- Job: carry the rails, belt drive and home sensor of a table that travels 350 mm, centred on this part.
- Datum: middle of the rail seats; u along the travel, v across, w up.
- Rails: two, 450 long and 15 wide, at v ±42, with M3 screws at 40 pitch; they need a straight edge to lie against.
- Belt: 15 wide, lower edge at w −7. NEMA 23 motor at u −202, its face 11 below that edge; idler at u 203, adjustable by 3 either way. The idler's 10 mm pin stands on a tensioner screwed on from below, with M4 at u 193 and 166, v ±9.
- Sensor: beam at u −177, v −18.5. Its lead goes down through a grommet in a 12 mm hole at u −147, v −18.5.
- Supports: two cross members at u −121 and 103, with shelves at w −7, M5 threads at v ±67 and a 4 mm dowel at v 57. Between the shelves, a gap 80 wide is free down to w −19.
- End caps: against u ±230, M4 at u ±224, v ±67.
- Load: 8 kg at 600 mm/s, centred up to 50 from the table's middle, towards the motor.
- 200 a year.

Everything along this axis shares one cross-section, and 200 beds need 92 m a year, so I extrude it in 6063-T6. It is sawn to 460 mm, then the rail seats and holes are machined and it is anodised.

The section is a trough between two ledges. The trough is 60 mm wide inside, which takes the motor's 47.14 mm bolt square. Its 6 mm web puts the motor's face at w −18. The ledges are 7 mm thick, so they rest on the shelves with the seats at zero. A 1.5 mm shoulder beside each seat aligns the rail. Lips along the outer edges rise to w 13 and stiffen the ledges.

The worst place is the motor end, where the load's centre stands 175 + 50 − 121 = 104 mm beyond the support. With I ≈ 60,000 mm⁴, 80 N bends the bed there by 80 × 104² × 328 / (3 × 69,000 × 60,000) ≈ 0.02 mm.

CAD program (CadQuery, mm):

```python
"""Y bed."""

import cadquery as cq


def both(a):
    return -a, a


def grid(us, vs):
    return [(u, v) for u in us for v in vs]


def around(centre, pattern):
    """A hole pattern about a centre."""
    return [(centre[0] + u, centre[1] + v) for u, v in pattern]


CLEAR = {3: 3.4, 4: 4.5, 5: 5.5, 6: 6.6, 8: 9}  # ISO 273 medium
LEAD_IN = 0.5
BUSH_HOLE = 12
DOWEL = 4
NEMA23_HOLES, NEMA23_PILOT = grid(both(23.57), both(23.57)), 38.2  # NEMA 23 face
SENSOR_HOLES = grid([13], both(3.5))  # EE-SX674, from its light beam
CROSS_AT = (184, 408)
STROKE = 350  # y is this table's travel
RAIL_V = 42
WEB_TOP, WEB_LOW, TROUGH, LEDGE, SHOULDER = -12, -18, 30, 7, 1.5
MOTOR_U, IDLER_U = -202, 203  # for a belt 870 long
SLIDER_SCREWS = grid([-10], both(9))  # on the motor's side of the idler
LUG_U = -37
LUG_SCREWS, IDLER_SLOT = grid([LUG_U], both(9)), (16.4, 10.4)
SENSOR_U = -STROKE / 2 - 2
SENSOR_V = -18.5
SENSOR_LEAD = 30
Y_MIDDLE, BED_HALF, BED_V, BED_BOLT_V, BED_DOWEL_V = 305, 230, 78, 67, 57  # Y_MIDDLE is the bed's middle, measured like CROSS_AT from the machine's front
CAP_SCREW_IN = 6

BED_BOLTS, BED_DOWELS = (grid([y - Y_MIDDLE for y in CROSS_AT], vs) for vs in (both(BED_BOLT_V), [BED_DOWEL_V]))
CAP_SCREWS = grid(both(BED_HALF - CAP_SCREW_IN), both(BED_BOLT_V))

# Half of the section, as corners (y, z, radius)
half = [
    (TROUGH + 5, WEB_LOW, 2),
    (TROUGH + 5, -LEDGE, 2),
    (BED_V, -LEDGE, 1),
    (BED_V, 13, 1),
    (BED_V - 4, 13, 1),
    (BED_V - 4, 0, 0.5),
    (RAIL_V - 7.5, 0, 0),
    (RAIL_V - 7.5, SHOULDER, 0),
    (TROUGH, SHOULDER, 0.5),
    (TROUGH, WEB_TOP, 1),
]
section = half + [(-y, z, radius) for y, z, radius in reversed(half)]

bed = cq.Workplane("YZ").polyline([(y, z) for y, z, _ in section]).close().extrude(BED_HALF, both=True)
for y, z, radius in section:
    if radius:
        bed = bed.edges(cq.selectors.NearestToPointSelector((0, y, z))).fillet(radius)

# Motor face, bored from below
web_face = cq.Plane(origin=(0, 0, WEB_LOW), xDir=(1, 0, 0), normal=(0, 0, -1))
bed = (
    bed.copyWorkplane(cq.Workplane(web_face))
    .pushPoints([(MOTOR_U, 0)])
    .cskHole(NEMA23_PILOT, NEMA23_PILOT + 2 * LEAD_IN, 90)
)

# Motor screws, idler slot and the tensioner's threads
bed = (
    bed.copyWorkplane(cq.Workplane("XY"))
    .pushPoints(around((MOTOR_U, 0), NEMA23_HOLES) + around((IDLER_U, 0), SLIDER_SCREWS + LUG_SCREWS))
    .hole(4)
    .pushPoints([(IDLER_U, 0)])
    .slot2D(*IDLER_SLOT)
    .cutThruAll()
)

# Rails, sensor and its lead
bed = (
    bed.copyWorkplane(cq.Workplane("XY"))
    .rarray(40, 2 * RAIL_V, 11, 2)
    .hole(3)
    .pushPoints(around((SENSOR_U, SENSOR_V), SENSOR_HOLES))
    .hole(3)
    .pushPoints([(SENSOR_U + SENSOR_LEAD, SENSOR_V)])
    .hole(BUSH_HOLE)
)

# Bed bolts, dowels and cap screws
result = (
    bed.copyWorkplane(cq.Workplane("XY"))
    .pushPoints(BED_BOLTS)
    .hole(CLEAR[5])
    .pushPoints(BED_DOWELS)
    .cskHole(DOWEL, DOWEL + 2 * LEAD_IN, 90)
    .pushPoints(CAP_SCREWS)
    .hole(4)
)
```
